The carriage of a cleanroom slide is open on top and at both ends, where a sealing strip and its rollers show. It needs a cover that lifts off to change the strip. Datum: carriage centre; heights are from the cover's seat.

- Seat: the carriage's top, 148 long and 100 wide, with R5 corners and 0.8 chamfers along its end edges.
- Two tool pads, 100 long, stand 1.5 above the seat from ±41 to ±50 across. A tool plate lies on them and must touch nothing else.
- End faces at ±74: M3 threads at ±34 across, 6.5 below the seat.
- The strip leaves the carriage 18.85 below the seat. In a crash the ends pass over clamps whose tops are 16.85 below it. Each clamp has two button-head screws, at ±20 across, whose tops are 14.65 below the seat.
- Load: a hand's touch.
- 300 a year.

A flat top with two closed ends is a sheet part: 5052-H32, which folds without cracking, laser cut and bent twice. No tool is needed for 300 a year.

The thickness follows from the pads. They stand 1.5 mm above the seat, so 1 mm sheet keeps the cover 0.5 mm below the tool plate. Between the pads the sheet narrows to 81.6 mm, with 0.2 mm of play to each; beyond them it widens to the full 100 mm.

At each end a flap 82 mm wide folds down against the carriage's face. It ends 14 mm below the seat: 4.85 mm above the strip and, if the carriage overruns, 2.85 mm above the clamps and 0.65 mm above their screw heads. A flap 2 mm longer would hang 1.35 mm lower than the tops of the heads, and strike them if it ran more than 2.2 mm over a clamp. The carriage's own ends reach 16.5 mm below the seat behind the flaps, and without relief they strike the heads 1 mm further on. Their designer is asked for two grooves in the underside of each end, at ±20 across: 9 mm wide, 2.5 mm high and 4.5 mm long, from the end face to the roller's pocket. The ends then clear the heads by the same 0.65 mm. Reliefs of 0.8 mm beside each fold keep the corners from tearing.

The flaps are too thin for a countersink, so they have plain 3.4 mm holes for very low-headed M3 screws. These sit in the ends and leave the top smooth for wiping.

The model, in build123d:

```python
"""Carriage cover. x runs along the carriage from its centre; the cover's seat is at z = 78.5."""

from build123d import *

WIDTH = 100
HALF = WIDTH / 2
CLEAR = {3: 3.4, 4: 4.5, 5: 5.5}
CARRIAGE_L = 150
CARRIAGE_R = 5
PAD_L, PAD_Y = 100, 41
HOOD_T, HOOD_BEND_R, HOOD_Z, HOOD_PLAY, HOOD_RELIEF, FLAP_Y = 1, 1, 78.5, 0.2, 0.8, 41
FLAP_Z = 64.5  # lower edge of the flaps: passes over a strip clamp's screw heads
ARM_X = CARRIAGE_L / 2 - HOOD_T
HOOD_SCREWS = [(-34, 72), (34, 72)]
AHEAD = (1, 0, 0)
BACK = (-1, 0, 0)
LEFT = (0, 1, 0)


def facing(way, point):
    """A place whose z points that way: out of the face that a hole or screw goes into."""
    return Location(Plane(origin=point, x_dir=LEFT if way[0] else AHEAD, z_dir=way))


def on_x(x, way, places):
    return [facing(way, (x, y, z)) for y, z in places]


def rounded(corners):
    """A sketch through corners (u, v) or (u, v, radius)."""
    with BuildSketch() as sketch:
        Polygon(*[c[:2] for c in corners], align=None)
        for radius in sorted({c[2] for c in corners if len(c) > 2 and c[2]}):
            fillet([sketch.vertices().sort_by_distance((*c[:2], 0))[0] for c in corners if c[2:] == (radius,)], radius)
    return sketch.sketch


def both_sides(half):
    """A right half's corners, followed by their mirror image."""
    return half + [(-u, *rest) for u, *rest in reversed(half)]


def turned(profile):
    """A solid of revolution about z through (diameter, z)."""
    with BuildPart() as solid:
        with BuildSketch(Plane.XZ):
            Polygon(*[(d / 2, z) for d, z in profile], align=None)
        revolve(axis=Axis.Z)
    return solid.part


def bored(d, depth, lead=0):
    """A plain hole, with a lead-in at its mouth."""
    mouth = [(d + 2 * lead, 0), (d, -lead)] if lead else [(d, 0)]
    return turned([(0, 0), *mouth, (d, -depth), (0, -depth)])


def cut(tool, places):
    with Locations(*places):
        add(tool, mode=Mode.SUBTRACT)


def hood_outline(tip):
    """The carriage cover from above, with its two end flaps reaching to tip."""
    # A relief is cut beside each fold
    end, root, pad_x, pad_y = CARRIAGE_L / 2, ARM_X - HOOD_BEND_R - 0.5, PAD_L / 2 + HOOD_PLAY, PAD_Y - HOOD_PLAY
    side = [(pad_x, pad_y), (pad_x, HALF), (end, HALF, CARRIAGE_R), (end, FLAP_Y + HOOD_RELIEF), (root, FLAP_Y + HOOD_RELIEF), (root, FLAP_Y), (tip, FLAP_Y)]
    return rounded(both_sides([(x, -y, *r) for x, y, *r in side] + side[::-1]))


bend_x, bend_z = ARM_X - HOOD_BEND_R, HOOD_Z - HOOD_BEND_R
with BuildPart() as hood:
    with BuildSketch(Plane.XY.offset(HOOD_Z)):
        add(hood_outline(bend_x))
    extrude(amount=HOOD_T)
    with BuildSketch(Plane.XZ):  # the flaps, folded down
        with Locations((bend_x, bend_z)):
            Circle(HOOD_BEND_R + HOOD_T)
            Circle(HOOD_BEND_R, mode=Mode.SUBTRACT)
            Rectangle(FLAP_Y, FLAP_Y, align=Align.MIN, mode=Mode.INTERSECT)
        with Locations((ARM_X, FLAP_Z)):
            Rectangle(HOOD_T, bend_z - FLAP_Z, align=Align.MIN)
        mirror(about=Plane.YZ)
    extrude(amount=FLAP_Y, both=True)
    cut(bored(CLEAR[3], HOOD_T), on_x(CARRIAGE_L / 2, AHEAD, HOOD_SCREWS) + on_x(-CARRIAGE_L / 2, BACK, HOOD_SCREWS))

result = hood.part
```
